Front end of an air-driven gripping finger: it closes the barrel, guides the rod and carries the jaw's hinge. Datum: barrel end face, z forward, y toward the gripping side.

- Barrel: O-ring seat 18.2 mm from z −1 to −2.6, M18 x 0.75 female thread to −7; O-ring 16.5 x 1.
- Spring, 15 mm outside and 13 mm inside, and a rod bush (body 8 x 5 mm, flange 12 x 1 mm) both seat at z −4. The spring's space must breathe.
- Hinge: 2.5 x 20 mm dowel at y 7.5, z 15, loaded to 256 N.
- Jaw: 11 mm lug; 20 mm wide shoulders start 3.2 mm from the hinge. Its 3 mm radius eye swings 11.9 mm from the hinge, from y −0.5, z 6.3, round the back to z 23.8.
- Rod blade: 3.4 mm thick, y −6 to 5.2, lowest at z 2.7.
- Width limit 22 mm. 2,000 a year.

The bush must be true to the barrel, so plug and bush seat are turned in one chucking of 6061-T6 bar. The 20 mm square block and its pockets are then milled.

The hinge sits 2.5 mm from the top and front. An 11.2 mm notch takes the lug and leaves 4.4 mm cheeks. With their chamfers, they carry 256 / (2 × 4.1 × 2.5) = 12 MPa. Their front corner is rounded by 1.5 mm: square, it would lie 3.5 mm from the hinge and foul the shoulders at 3.2 mm.

The eye sweeps back to y −7.4, so the upper recess reaches −8.5. Below it, a 13 mm wide well goes down to z 2, clear of eye and blade. The 6 mm web under the well holds the bush.

Two 2 mm breathers pierce that web at 6.25 mm radius. They stay partly open between the bush's flange, at 6 mm, and the spring's inside, at 6.5 mm.

CAD program (FreeCAD, mm):

```python
"""Head. The shoulder that meets the barrel is z = 0."""

import math

import FreeCAD as App
import Part
from FreeCAD import Vector

BARREL_Z = 13
BARREL_L = 55
BLOCK_Z = 76.5
BLOCK_H = 9
NECK_Z = BARREL_Z + BARREL_L
BLOCK_TOP = BLOCK_Z + BLOCK_H
BARREL_D = 20
END_THREAD_D = 18
PLUG_L = 7  # how far the head reaches into the barrel
PLUG_CHAMFER = 0.6
GASKET_GROOVE_D, GASKET_GROOVE_W = 16.6, 1.4  # also the thread's relief
GASKET_SEAT_D = 18.2
SEAL_LEAD_L = 1
PILOT_D = GASKET_SEAT_D - 0.1  # centres a plug, and keeps its gasket beyond the lead-in
EDGE = 0.2  # broken edges
HINGE_INSET = 2.5  # from the top and the front of the block
HEAD_W = 20
HINGE_Y, HINGE_Z = HEAD_W / 2 - HINGE_INSET, BLOCK_TOP - HINGE_INSET
HINGE_SEAT_D = 2.48  # reamed, grips the hinge pin
HOLE_CHAMFER = 0.3  # lead-in for a pin
BACK_CHAMFER = 1
CHEEK_R = 1.5
RECESS_W, RECESS_R = 17, 3
RECESS_FRONT, RECESS_DEPTH = 5, 8
WELL_W, WELL_BACK, WELL_FRONT, WELL_DEPTH, WELL_R = 13, -7.5, 5.6, 15.5, 2.5  # room for the jaw's lug and the blade
NOTCH_W, NOTCH_DEPTH = 11.2, 6
NOTCH_LEAD = 0.4  # leads the lug in between the cheeks
SPRING_SEAT_D, SPRING_SEAT_L = 15.5, 3  # in the plug's end
VENT_D, VENT_R, VENT_ANGLE = 2, 6.25, 50  # two breathers for the spring chamber, open between the bush's flange and the spring
SEAT_Z = NECK_Z - PLUG_L + SPRING_SEAT_L
BUSH_D = 8


def polygon_face(points):
    return Part.Face(Part.makePolygon(points + points[:1]))


def half_section(outline):
    """The face in the XZ plane that a turned piece is revolved from; outline is [(radius, z), ...]."""
    return polygon_face([Vector(r, 0, z) for r, z in outline])


def turned(outline):
    return half_section(outline).revolve(Vector(0, 0, 0), Vector(0, 0, 1), 360)


def plug_outline(shoulder, way):
    """The head's plug, from the shoulder to the end face: pilot, gasket groove, thread."""
    thread_start = SEAL_LEAD_L + GASKET_GROOVE_W
    steps = [(PILOT_D / 2, 0), (PILOT_D / 2, SEAL_LEAD_L), (GASKET_GROOVE_D / 2, SEAL_LEAD_L), (GASKET_GROOVE_D / 2, thread_start),
             (END_THREAD_D / 2, thread_start), (END_THREAD_D / 2, PLUG_L - PLUG_CHAMFER), (END_THREAD_D / 2 - PLUG_CHAMFER, PLUG_L)]
    return [(r, shoulder + way * z) for r, z in steps]


def block_outline(z):
    w = HEAD_W / 2
    return polygon_face([Vector(x, y, z) for x, y in [
        (-w + BACK_CHAMFER, -w), (w - BACK_CHAMFER, -w), (w, -w + BACK_CHAMFER),
        (w, w), (-w, w), (-w, -w + BACK_CHAMFER)]])


def pocket(width, back, front, depth, radius):
    """A box with rounded upright edges, sunk from the top of the block."""
    box = Part.makeBox(width, front - back, depth, Vector(-width / 2, back, top - depth))
    upright = [e for e in box.Edges if abs(e.tangentAt(e.FirstParameter).z) > 0.9]
    return box.makeFillet(radius, upright)


under, top, hinge = BLOCK_Z - NECK_Z, BLOCK_TOP - NECK_Z, HINGE_Z - NECK_Z
neck = [(0, under), (BARREL_D / 2, under), (BARREL_D / 2, EDGE), (BARREL_D / 2 - EDGE, 0), *plug_outline(0, -1), (0, -PLUG_L)]
floor = SEAT_Z - NECK_Z
seats = [(0, -PLUG_L), (SPRING_SEAT_D / 2 + HOLE_CHAMFER, -PLUG_L), (SPRING_SEAT_D / 2, HOLE_CHAMFER - PLUG_L), (SPRING_SEAT_D / 2, floor),
         (BUSH_D / 2 + HOLE_CHAMFER, floor), (BUSH_D / 2, floor + HOLE_CHAMFER), (BUSH_D / 2, top), (0, top)]

# block
head = block_outline(under).extrude(Vector(0, 0, BLOCK_H))
cheek_edge = [e for e in head.Edges
              if e.CenterOfMass.y > HEAD_W / 2 - 0.01 and e.CenterOfMass.z > top - 0.01]
head = head.makeFillet(CHEEK_R, cheek_edge)
head = head.fuse(turned(neck)).removeSplitter()

# recess inside the rim
head = head.cut(pocket(RECESS_W, -RECESS_W / 2, RECESS_FRONT, RECESS_DEPTH, RECESS_R))

# well for the lug
head = head.cut(pocket(WELL_W, WELL_BACK, WELL_FRONT, WELL_DEPTH, WELL_R))

# notch between the cheeks
head = head.cut(Part.makeBox(NOTCH_W, HEAD_W, NOTCH_DEPTH, Vector(-NOTCH_W / 2, 0, top - NOTCH_DEPTH)))

# its lead-in
lead = polygon_face([
    Vector(-NOTCH_W / 2 - NOTCH_LEAD, 0, top),
    Vector(NOTCH_W / 2 + NOTCH_LEAD, 0, top),
    Vector(NOTCH_W / 2, 0, top - NOTCH_LEAD),
    Vector(-NOTCH_W / 2, 0, top - NOTCH_LEAD),
])
head = head.cut(lead.extrude(Vector(0, HEAD_W, 0)))

# for spring and bush
head = head.cut(turned(seats))

# breathers
for angle in (-90 - VENT_ANGLE / 2, -90 + VENT_ANGLE / 2):
    a = math.radians(angle)
    place = Vector(VENT_R * math.cos(a), VENT_R * math.sin(a), top - WELL_DEPTH - PLUG_L)
    head = head.cut(Part.makeCylinder(VENT_D / 2, PLUG_L, place))

# hinge seat
head = head.cut(Part.makeCylinder(HINGE_SEAT_D / 2, HEAD_W, Vector(-HEAD_W / 2, HINGE_Y, hinge), Vector(1, 0, 0)))
sink_r = HINGE_SEAT_D / 2 + HOLE_CHAMFER
for side in (1, -1):
    head = head.cut(Part.makeCone(sink_r, 0, sink_r, Vector(side * HEAD_W / 2, HINGE_Y, hinge), Vector(-side, 0, 0)))

result = head.removeSplitter()
Part.show(result)
```
